When the mains fails, a 500 W server supply has to keep running for 20 ms on stored charge. Choose and shape the part that stores it.

- Normal voltage 391 V DC, up to 419 V in a fault.
- The converter draws about 530 W from it, and stops at 302 V.
- Room on the circuit board: 48.5 mm long, 31 mm wide, 33 mm high. A choke stands at one end, a transformer at the other.
- Two holes of 1.5 mm, 10 mm apart across the room, lie 2.7 mm from the transformer's end.
- Air round it reaches 70 °C.
- If it has a pressure vent, 3 mm must stay free before it.
- Quantity: 200,000 a year.

The energy decides. From 391 to 302 V, 470 µF gives ½ × 470 µF × (391² − 302²) = 14.5 J, or 27 ms at 530 W. A 390 µF part gives 23 ms, but only 18 if it is 20% low. At 470 µF, one 20% low still makes about 22 ms before ripple is counted, so there is little to spare with age.

Only an aluminium electrolytic packs this into the room. A 450 V, 105 °C type covers the fault voltage and the warm air.

The can is 30 across and 40 long. Upright it would not fit under 33 mm, so it lies along the room. The leads, 1.2 thick and 10 apart, leave the end facing the transformer and bend down 2.3 beyond it into the holes. The vent then faces the choke, with about 3.5 free. A sleeve covers the can, but does not count as insulation. The can is live, near the voltage of the negative lead, so air gaps or films must part it from its neighbours, and no track or via may lie under it on the board's upper face, as solder resist does not count either.

CAD program (CadQuery, mm):

```python
"""Bulk capacitor. The origin is on the board under the can's middle, with +X toward the transformer."""

import cadquery as cq

LEAD_L = 3
BULK_D = 30
BULK_L = 40
BULK_LEADS = [(22.3, 5, 1.2), (22.3, -5, 1.2)]


def leads(table, top=1):
    pins = cq.Workplane("XY", origin=(0, 0, -LEAD_L))
    for x, y, d in table:
        pins = pins.moveTo(x, y).circle(d / 2).extrude(LEAD_L + top)
    return pins


cap = (
    cq.Workplane("YZ", origin=(0, 0, BULK_D / 2))
    .circle(BULK_D / 2)
    .extrude(BULK_L / 2, both=True)
    .edges("%CIRCLE")
    .fillet(1.5)
)
cap = cap.union(leads(BULK_LEADS, BULK_D / 2))
for x, y, d in BULK_LEADS:
    tab = cq.Workplane("XY").box(4, 1.5, 1)
    cap = cap.union(tab.translate((x + d / 2 + 0.1 - 4 / 2, y, BULK_D / 2)))

result = cap
```
